A robot's wrist swings in a fork. One side is carried by a reducer; design the pivot for the other. A drive shaft runs through the pivot. Depths are in mm inward from the fork's outer face.

- The fork arm is 12 thick, with a 60 bore and four M4 threads on a 70 circle.
- The wrist hangs on a 6809 bearing (45 × 58 × 7) from 14 to 21. Beyond it, the wrist's room is 54 in diameter.
- The 10 mm drive shaft needs two 6000 bearings (10 × 26 × 8), at -5 to 3 and at 25 to 33. It turns at up to 5,000 rpm and must be held endwise with 0.1 play. Between the bearings it has a collar of 13 mm; a pulley outside and a mitre gear inside, behind a 1 mm spacer, clamp their inner rings against it.
- A sealing plug with a 7 mm head sits on the fork's face, 45 from the axis. It must stay accessible.
- Radial load on the wrist bearing: up to 1,100 N.
- Fitted from outside; 400 a year.

Three fits have to share one axis: the fork's bore, the wrist bearing and the shaft's inner bearing. So I make the pivot a single turned piece and cut spigot, journal and inner bearing seat in one chucking. At 1,100 N, acting 5.5 mm beyond the fork, stress hardly matters, and 6061-T6 bar machines quickly and keeps the wrist light.

An 80 × 5 mm rim takes four M4 screws and stops 1.5 mm short of the plug's head. The spigot has 0.04 mm of play in the 60 mm bore. A 48 mm shoulder sets the wrist bearing at 14 mm, on a journal 0.008 mm oversize. Past it the piece narrows to 36 mm, which leaves 5 mm of wall round the inner shaft bearing.

Inside, a 22 mm bore leaves two shoulders, at 3.1 and 25 mm. Each shaft bearing stops against one of them, so between them they hold the shaft both ways with the 0.1 mm of play.

The part in FreeCAD (millimetres):

```python
"""Trunnion."""

import math
import FreeCAD as App
import Part
from FreeCAD import Vector

X, Y, Z = Vector(1, 0, 0), Vector(0, 1, 0), Vector(0, 0, 1)
CLEAR = {3: 3.4, 4: 4.5, 5: 5.5, 6: 6.6, 8: 9, 10: 11, 12: 13.5, 16: 17.5}
BEARING = {6000: (10, 26, 8), 6003: (17, 35, 10), 6809: (45, 58, 7), 6811: (55, 72, 9)}  # ISO 15
SLIP = 0.04
LEAD_IN = 0.5
RING_GRIP, JOURNAL_GRIP = 0.012, 0.008  # interference of a bearing's outer and inner ring: M7 and k5


def polar(r, angle):
    return r * math.cos(math.radians(angle)), r * math.sin(math.radians(angle))


def ring(count, pcd):
    return [polar(pcd / 2, 180 / count + 360 * k / count) for k in range(count)]


SHELL_HALF = 62
FORK_HALF = 50
TRUNNION_D = 60
WRIST_HALF = 48
MITRE_BACK = 28
MITRE_SPACER = (10.1, 14, 1)  # ground to set the mesh
TRUNNION_RIM, TRUNNION_END = (80, 5), SHELL_HALF - MITRE_BACK - MITRE_SPACER[2]
END_PLAY = 0.1  # of the drive shaft, whose two bearings stop against the trunnion's shoulders, one each way
TRUNNION_HOLES = ring(4, 70)


def turned(profile):
    """Revolves a profile of (r, z) about the z axis."""
    points = [Vector(r, 0, z) for r, z in profile]
    face = Part.Face(Part.makePolygon(points + points[:1]))
    return face.revolve(Vector(0, 0, 0), Z, 360)


def stepped(*steps):
    """The (r, z) line of diameters (d, from, to) that follow each other, with a lead-in at both ends."""
    line = [p for d, a, b in steps for p in ((d / 2, a), (d / 2, b))]
    (r0, z0), (r1, z1) = line[0], line[-1]
    return [(r0 - LEAD_IN, z0), (r0, z0 + LEAD_IN), *line[1:-1], (r1, z1 - LEAD_IN), (r1 - LEAD_IN, z1)]


def hollow(*steps):
    """The same for a bore."""
    line = stepped(*steps)
    return [(line[1][0] + LEAD_IN, line[0][1]), *line[1:-1], (line[-2][0] + LEAD_IN, line[-1][1])]


TRUNNION_JOURNAL, SHAFT_SEAT_D, SHAFT_SEAT = SHELL_HALF - WRIST_HALF, BEARING[6000][1] - RING_GRIP, BEARING[6000][2]
outside = stepped(
    (TRUNNION_RIM[0], -TRUNNION_RIM[1], 0),
    (TRUNNION_D - SLIP, 0, SHELL_HALF - FORK_HALF),
    (48, SHELL_HALF - FORK_HALF, TRUNNION_JOURNAL),
    (BEARING[6809][0] + JOURNAL_GRIP, TRUNNION_JOURNAL, TRUNNION_JOURNAL + BEARING[6809][2]),
    (36, TRUNNION_JOURNAL + BEARING[6809][2], TRUNNION_END),
)
inside = hollow(
    (BEARING[6000][1], -TRUNNION_RIM[1], SHAFT_SEAT + END_PLAY - TRUNNION_RIM[1]),
    (22, SHAFT_SEAT + END_PLAY - TRUNNION_RIM[1], TRUNNION_END - SHAFT_SEAT),
    (SHAFT_SEAT_D, TRUNNION_END - SHAFT_SEAT, TRUNNION_END),
)

trunnion = turned([*outside, *reversed(inside)])
drills = [
    Part.makeCylinder(CLEAR[4] / 2, TRUNNION_RIM[1] + 1, Vector(x, y, -TRUNNION_RIM[1] - 0.5))
    for x, y in TRUNNION_HOLES
]

result = trunnion.cut(drills)
Part.show(result)
```
